Four times in each drone, a module that holds extinguishing balls hangs from a horizontal 30 mm tube; this housing joins the two. Heights are from the balls' centres. The module's plate has its top face at 10.5 mm and M4 screws from below, 53 mm from the centre, in line with the tube and square to it. The tube's axis is at 114 mm, with a 16 mm hole in its underside for two 3 mm leads. A clamp cap, 72 × 52 mm, closes over the tube with four M4 screws at ±17 along it and ±21 across. A servo, 54.5 × 20 mm over its ears, stands on the plate up to 40 mm and must stay covered. The four balls, 150 mm across, sit at the corners of a 180 mm square whose sides follow the tube, and go in from above, past the housing. Landing pushes up with 620 N, or with 390 N on one of the module's four feet, 100 mm from the centre, in line with the tube or square to it. Spray is constant, and 200 are needed a year.

The housing has to be wide at the foot for the screws and servo, and narrow at the top for the clamp. I sinter it in PA12 as a hollow shell with walls of 2 mm, measured level: straight to a height of 25 mm, then tapering until 60 mm to the cap's outline. Where the taper leans most, the wall is only 1.4 mm thick square to its face. Between the screws the foot's flat sides clear the balls by 2 mm. At the neck about 460 mm² of wall carries 620 N, only 1.3 MPa. A landing on one foot is worse: 390 N presses with 0.8 MPa, and on its lever of 100 mm it bends the neck with 39 N m, which over a section modulus of about 8,000 mm³ adds 4.9 MPa, so 5.7 MPa in all. In the thinner, leaning wall just below, that becomes roughly 12 MPa, against the 45 MPa or so that PA12 bears.

The top is the lower half of the clamp, ribbed underneath, with holes for four threaded inserts. A hollow key, 15.6 mm across, rises into the tube's hole. It sets the module level while the clamp is bonded, and its 12 mm bore leads the wires down to the servo. At the foot four blocks, 13 mm high, take inserts for the module's screws.

The model, in CadQuery:

```python
"""Module hub. Square to its foot, as it is packed for sintering; the beam runs along a diagonal."""

import cadquery as cq
import math

BOND = 0.1
BALL_Z = -495
BEAM_Z = -381
BEAM_D = 30
BEAM_PORT = 16
BEAM_WAY = 12
CLAMP = (72, 52)
CLAMP_RIB = 4
CLAMP_SCREWS = [(x, y) for x in (17, -17) for y in (21, -21)]
RING_T = 4
RING_Z = 6.5
HUB_PLAN, HUB_FLARE, HUB_WALL = (62, 9), (25, 60), 2
HUB_SCREWS = [(53, 0), (0, 53), (-53, 0), (0, -53)]


def rounded(corners, radius, z):
    """A closed outline at height z through corners (u, v), all rounded by radius."""
    spots = [cq.Vector(u, v, z) for u, v in corners]
    arcs = []
    for before, spot, after in zip(spots[-1:] + spots, spots, spots[1:] + spots[:1]):
        back, on = (before - spot).normalized(), (after - spot).normalized()
        half = back.getAngle(on) / 2
        leg, rise = radius / math.tan(half), radius / math.sin(half) - radius
        arcs.append((spot + back * leg, spot + (back + on).normalized() * rise, spot + on * leg))
    edges = []
    for arc, after in zip(arcs, arcs[1:] + arcs[:1]):
        edges += [cq.Edge.makeThreePointArc(*arc), cq.Edge.makeLine(arc[2], after[0])]
    return cq.Wire.assembleEdges(edges)


def inset(corners, wall):
    """Anticlockwise corners moved inward by wall."""
    spots = [cq.Vector(u, v, 0) for u, v in corners]
    out = []
    for before, spot, after in zip(spots[-1:] + spots, spots, spots[1:] + spots[:1]):
        a, b = (spot - before).normalized(), (after - spot).normalized()
        moved = spot + cq.Vector(-a.y - b.y, a.x + b.x, 0) * (wall / (1 + a.dot(b)))
        out.append((moved.x, moved.y))
    return out


def stacked(levels, radius):
    """A ruled solid through levels (z, anticlockwise corners), from the bottom up."""
    wires = [rounded(corners, radius, z) for z, corners in levels]
    return cq.Workplane(obj=cq.Solid.makeLoft(wires, True))


def saddle():
    """A split clamp's fixed half, below a beam along x: ribbed flanks, a key, and holes for four inserts."""
    half_x, half_y, key = CLAMP[0] / 2, CLAMP[1] / 2, BEAM_PORT / 2 - 0.2
    pockets = (
        cq.Workplane("XY", origin=(0, 0, -20))
        .rarray(half_x - CLAMP_RIB / 2, half_y + 9, 2, 2)
        .rect(half_x - 1.5 * CLAMP_RIB, half_y - 9)
        .extrude(16.5)
        .cut(cq.Workplane("YZ").circle((BEAM_D + 5) / 2).extrude(half_x, both=True))
    )
    bosses = cq.Workplane("XY").pushPoints(CLAMP_SCREWS).circle(9.6 / 2).extrude(-13)
    beam = cq.Workplane("YZ").circle((BEAM_D + BOND) / 2).extrude(half_x, both=True)
    port = cq.Workplane("XY", origin=(0, 0, -18)).circle(key).extrude(7.5).faces(">Z").edges().chamfer(0.5)
    return (
        cq.Workplane("XY")
        .rect(*CLAMP)
        .extrude(-22)
        .edges("|Z")
        .fillet(3)
        .cut(pockets)
        .union(bosses)
        .cut(beam)
        .union(port)
        .cut(cq.Workplane("XY").pushPoints(CLAMP_SCREWS).circle(5 / 2).extrude(-11))
        .cut(cq.Workplane("XY").circle(BEAM_WAY / 2).extrude(-23))
    )


far, near = HUB_PLAN
plan = [(far, near), (near, far), (-near, far), (-far, near), (-far, -near), (-near, -far), (near, -far), (far, -near)]

floor, axis = RING_Z + RING_T, BEAM_Z - BALL_Z
x, y = CLAMP[0] / 2, CLAMP[1] / 2
neck = [(x, y - 4), (x - 4, y), (4 - x, y), (-x, y - 4), (-x, 4 - y), (4 - x, -y), (x - 4, -y), (x, 4 - y)]
body = stacked([(floor, plan), (HUB_FLARE[0], plan), (HUB_FLARE[1], neck), (axis - 21, neck)], 3)

# The room inside, open at the foot
plan_in, neck_in = inset(plan, HUB_WALL), inset(neck, HUB_WALL)
room = stacked(
    [
        (floor - HUB_WALL, plan_in),
        (HUB_FLARE[0], plan_in),
        (HUB_FLARE[1], neck_in),
        (axis - 21 - HUB_WALL, neck_in),
    ],
    3 - HUB_WALL,
)

# Lugs for the screws in the foot
lug_in, lug_out = HUB_SCREWS[0][0] - 5, HUB_PLAN[0] - 1
lugs = (
    cq.Workplane("XY", origin=(0, 0, floor))
    .polarArray((lug_in + lug_out) / 2, 0, 360, 4)
    .rect(lug_out - lug_in, 10)
    .extrude(13)
)

hub = (
    body.union(saddle().translate((0, 0, axis)))
    .cut(room)
    .union(lugs)
    .cut(cq.Workplane("XY", origin=(0, 0, floor)).pushPoints(HUB_SCREWS).circle(5 / 2).extrude(11))
    .cut(cq.Workplane("XY", origin=(0, 0, axis - 26)).circle(BEAM_WAY / 2).extrude(8))
)

result = hub.rotate((0, 0, 0), (0, 0, 1), 45)
```
